Job: carry a soft rubber tyre on a motor shaft in a ball launcher. The tyre is 36 mm across and 12 mm wide, and is moulded and bonded round your part.

Datum: the wheel's mid-plane, where the ball presses. The shaft is steel, 2 mm, with a knurled end. It comes from the motor's side and ends 3 mm beyond the mid-plane. The hub is pushed on with a press and must come to rest with the tyre centred, without a gauge.

Loads: up to 6 N radially at the mid-plane, 9.3 mN·m at stall, 6,000 rpm. The tyre is dragged back by each ball and must not creep sideways.

Room: 7 mm to either side of the mid-plane. The rubber needs everything beyond a radius of 10 mm.

Yearly need: 40,000.

With only a 2 mm shaft to hold on to, the bore decides this part. It is 1.95 mm, so the knurl bites into the plastic. PA6 takes that without splitting, and it is injection moulded.

The bore grips 8.6 mm of shaft, from 5.6 mm on the motor's side of the mid-plane to 3 mm beyond it. The ball's load thus falls between the ends of the grip and doesn't rock the hub. The bore is blind, and its floor lies exactly where the shaft ends, so pressing the hub home centres the tyre.

The rim is 16 mm across and 12 mm wide. It joins the boss by a 2 mm web, which keeps the sections even and the wheel light.

A rib 1.2 mm high runs round the middle of the rim and keys the tyre against creeping sideways. It reaches a radius of 9.2 mm, and the mould parts at its crown.

The part in FreeCAD (millimetres):

```python
"""Wheel hub."""

import math

import FreeCAD as App
import Part
from FreeCAD import Vector

THIN_WALL = 2.0
WHEEL_WIDTH = 12
HUB_D = 16
HUB_RIB_HEIGHT = 1.2
CUP_DEPTH = 7.5
MOTOR_SHAFT_D = 2
MOTOR_SHAFT_LENGTH = 12.5
MOTOR_FACE = CUP_DEPTH + THIN_WALL


def outline(corners):
    """A face through corners (u, v) or (u, v, corner radius)."""
    points = [Vector(corner[0], 0, corner[1]) for corner in corners]
    ends, arcs = [], []
    for i, corner in enumerate(corners):
        point = points[i]
        if len(corner) == 2:
            ends.append((point, point))
            arcs.append(None)
            continue
        radius = corner[2]
        back = (points[i - 1] - point).normalize()
        ahead = (points[(i + 1) % len(points)] - point).normalize()
        half_angle = back.getAngle(ahead) / 2
        setback = radius / math.tan(half_angle)
        start, end = point + back * setback, point + ahead * setback
        middle = point + (back + ahead).normalize() * (radius / math.sin(half_angle) - radius)
        ends.append((start, end))
        arcs.append(Part.Arc(start, middle, end).toShape())

    edges = []
    for i, arc in enumerate(arcs):
        if arc:
            edges.append(arc)
        edges.append(Part.LineSegment(ends[i][1], ends[(i + 1) % len(ends)][0]).toShape())
    return Part.Face(Part.Wire(edges))


r, half, bore = HUB_D / 2, WHEEL_WIDTH / 2, (MOTOR_SHAFT_D - 0.05) / 2
shaft_end = MOTOR_SHAFT_LENGTH - MOTOR_FACE  # the bore's floor centres the wheel on the ball's way
boss = ((0, shaft_end), (bore, shaft_end), (bore, 0.4 - half), (bore + 0.4, -half), (3, -half), (3.15, -1, 0.5))
rim = ((r - 1.8, 1, 0.5), (r - 1.6, half), (r - 0.1, half), (r, 0.9), (r + HUB_RIB_HEIGHT, 0.6))
cap = ((2.7, 1, 0.5), (2.6, shaft_end + 1.6), (0, shaft_end + 1.6))
profile = outline((*boss, *((u, -v, *rest) for u, v, *rest in rim), *reversed(rim), *cap))
hub = profile.revolve(Vector(0, 0, 0), Vector(0, 0, 1), 360)

result = Part.makeSolid(hub.Shells[0])
Part.show(result)
```
